- Floor of a robot's cabinet. It stands on the base and carries the electrics.
- Datum: machine's centre, x forward, y left.
- Stands on four 19 mm bushes at (±310, ±203); M10 bolts pass down through frame and floor there.
- Frame: also M6 screws at (±180, ±203). Wall panels outside it measure 770 x 456.
- Control box, 15 kg: M5 at x -290 and 120, y -70 and 140.
- Its power supply: M4 at x -241 and -9, y -37.5 and 47.5.
- Inverter, 3 kg: M4 at x 265 and 335, y -87 and 167.
- Relay: M4 at x -7 and 97, y -150.
- Cables rise through an opening in the shell below, 60 x 260, corner radius 20, centred at x = 215.
- Fitters reach over its edges.
- 100 a year.

The floor spans 620 mm between bushes and has to hold threads for every unit. I use 8 mm aluminium plate: thick enough for M4 to M6 threads without nuts beneath, where nobody can reach. With 18 kg at mid-span, 177 N x 620 / 4 = 27,400 N mm on a section of 4,900 mm³ makes about 6 MPa, so strength isn't the limit.

Laser cutting makes the outline and the openings; the threads are tapped afterwards. The plate measures 772 x 458 mm, 1 mm past the panels on each side. The cable opening repeats the shell's, 60 x 260 mm. The M10 holes are plain, 11 mm, so the bolts clamp frame and floor straight onto the bushes.

The outline and the openings are chamfered 0.5 mm on both sides for hands and cables. The front edge has a notch 10 mm deep and 20 mm wide.

The part in OpenSCAD (millimetres):

```openscad
// Cabinet floor.

$fn = 96;

CLEAR_10 = 11;
EDGE = 0.5;
BASE_H = 352;
SHELL_WALL = 3;
POST_X = 310;
POST_Y = 203;
POST_TOP = BASE_H - SHELL_WALL;
BUSH_H = 4;
CABINET_L = 770;
CABINET_W = 456;
FLOOR_Z = POST_TOP + BUSH_H;
FLOOR = 8;
FLOOR_SCREW_X = 180;
FLOOR_NOTCH = [10, 20];  // in the middle of the front edge: depth, width
FLOOR_PORT = [60, 260];
FLOOR_PORT_R = 20;
FLOOR_PORT_X = 215;
CORNER_R = 4;
CASE_X = -85;
INVERTER = [240, 90, 90];
SAFETY_RELAY = [90, 45, 100];
ARM_SUPPLY = [218, 105, 63];
EAR_REACH = 7;
CASE_PLACE = [CASE_X, 35];
SUPPLY_PLACE = [-40, -30];
EPS = 0.01;

function corners(x, y) = [for (i = [1, -1], j = [1, -1]) [i * x, j * y]];

CASE_FEET = corners(205, 105);

// The screws of a unit: one at each end, or two on a wide one.
function ears(size) =
    let (x = size[0] / 2 + EAR_REACH)
    size[1] > 80 ? corners(x, size[1] / 2 - 10) : [[x, 0], [-x, 0]];

// Holes through the floor at their places.
module holes(places, diameter) {
    for (place = places)
        translate([place[0], place[1], -EPS])
            cylinder(d = diameter, h = FLOOR + 2 * EPS);
}

// A rounded block whose sides lean out by grow1 at the bottom and grow2 at the top.
module block(size, r, z1, z2, grow1 = 0, grow2 = 0) {
    hull()
        for (p = corners(size[0] / 2 - r, size[1] / 2 - r))
            translate([p[0], p[1], z1])
                cylinder(r1 = r + grow1, r2 = r + grow2, h = z2 - z1);
}

// The floor's outline, chamfered at the top and bottom.
module plate(size, r) {
    hull() {
        block(size, r, 0, EDGE, grow1 = -EDGE);
        block(size, r, FLOOR - EDGE, FLOOR, grow2 = -EDGE);
    }
}

// An opening through the floor with chamfered rims.
module opening(size, r) {
    block(size, r, -EPS, FLOOR + EPS);
    block(size, r, -EPS, EDGE + EPS, grow1 = EDGE + EPS, grow2 = -EPS);
    block(size, r, FLOOR - EDGE - EPS, FLOOR + EPS, grow1 = -EPS, grow2 = EDGE + EPS);
}

translate([0, 0, FLOOR_Z])
    difference() {
        plate([CABINET_L + 2, CABINET_W + 2], CORNER_R);
        translate([FLOOR_PORT_X, 0, 0])
            opening(FLOOR_PORT, FLOOR_PORT_R);
        translate([CABINET_L / 2 + 1, 0, 0])
            opening([2 * FLOOR_NOTCH[0], FLOOR_NOTCH[1]], CORNER_R);

        holes(corners(POST_X, POST_Y), CLEAR_10);
        holes(corners(FLOOR_SCREW_X, POST_Y), 6);
        holes([for (point = CASE_FEET) CASE_PLACE + point], 5);

        // Inverter
        translate([300, 40, 0])
            rotate([0, 0, 90])
                holes(ears(INVERTER), 4);
        // Safety relay
        translate([45, -150, 0])
            holes(ears(SAFETY_RELAY), 4);
        // Arm supply
        holes([for (point = ears(ARM_SUPPLY)) CASE_PLACE + SUPPLY_PLACE + point], 4);
    }
```
